The control box of a warehouse robot needs a front panel that holds its operating parts, so that they can be wired on the bench and changed as one. The box's sheet-steel face is 165 mm wide and 428 mm high, with an opening of 110 x 334 mm. The panel carries a 5-inch touch screen with a glass of 92 x 115 mm, a case of 104 x 146 x 32 mm and M3 threads at 88 x 132 mm. Below it come four push buttons and an emergency stop with a 40 mm mushroom head, all for standard 22.3 mm holes and with nuts of 25 mm across flats behind. People hit the stop with 100 N or more, some wearing gloves. It is used indoors and wiped clean often. Two hundred are built a year.

The panel is laser-cut from 2.28 mm aluminium 5052-H32, which needs no paint that wiping could wear off. At 150 x 370 mm it overlaps the opening by 20 mm at the sides and 18 mm at top and bottom. Six 4.5 mm holes in that border take its screws, clear of the opening.

The screen sits on top, in a cut-out 1 mm larger than its glass. The buttons stand 58 mm apart and 55 mm one above the other, so a gloved finger presses only one. The stop is alone on the centre line at the bottom, 62 mm from the nearest button. Bare aluminium lacks the yellow background that ISO 13850 asks for behind an emergency stop, so a disc of 60 mm with a 22.3 mm hole is clamped under the stop's collar. It is of plastic that is yellow right through, which wiping can't wear off, and it shows 10 mm all round the red head. Its rim stays 32 mm from the middle of the nearest button.

The sheet has to bear a blow on the stop. Across the 110 mm opening, counting only the 37 mm of metal below the hole, 100 N bends it about 1 mm.

The part in OpenSCAD (millimetres):

```openscad
// Fascia.

$fn = 96;

clear_3 = 3.4;  // clearance holes, ISO 273
clear_4 = 4.5;
fascia_t = 2.28;
fascia_w = 150;
fascia_h = 370;
fascia_screws = [for (x = [-66, 66], z = [-172, 0, 172]) [x, z]];
screen_z = 72;
screen = [92, 115];
screen_screws = [88, 132];
buttons = [for (z = [-27, -82], x = [-29, 29]) [x, z]];
stop_button = [0, -137];
panel_hole = 22.3;  // IEC 60947-5-1
sides = [-1, 1];
eps = 0.01;

function corners(w, h) = [for (x = sides, y = sides) [x * w / 2, y * h / 2]];

module rounded_rectangle(w, h, r) {
    offset(r = r)
        square([w - 2 * r, h - 2 * r], center = true);
}

// Round holes through the fascia.
module holes(d, points) {
    for (p = points)
        translate([p[0], p[1], -eps])
            cylinder(d = d, h = fascia_t + 2 * eps);
}

difference() {
    linear_extrude(height = fascia_t)
        difference() {
            rounded_rectangle(fascia_w, fascia_h, 4);
            translate([0, screen_z])
                rounded_rectangle(screen[0] + 1, screen[1] + 1, 2);
        }
    holes(clear_4, fascia_screws);
    holes(clear_3, [for (c = corners(screen_screws[0], screen_screws[1])) [c[0], screen_z + c[1]]]);
    holes(panel_hole, concat(buttons, [stop_button]));  // the stop's collar clamps a yellow disc of 60 on the front
}
```
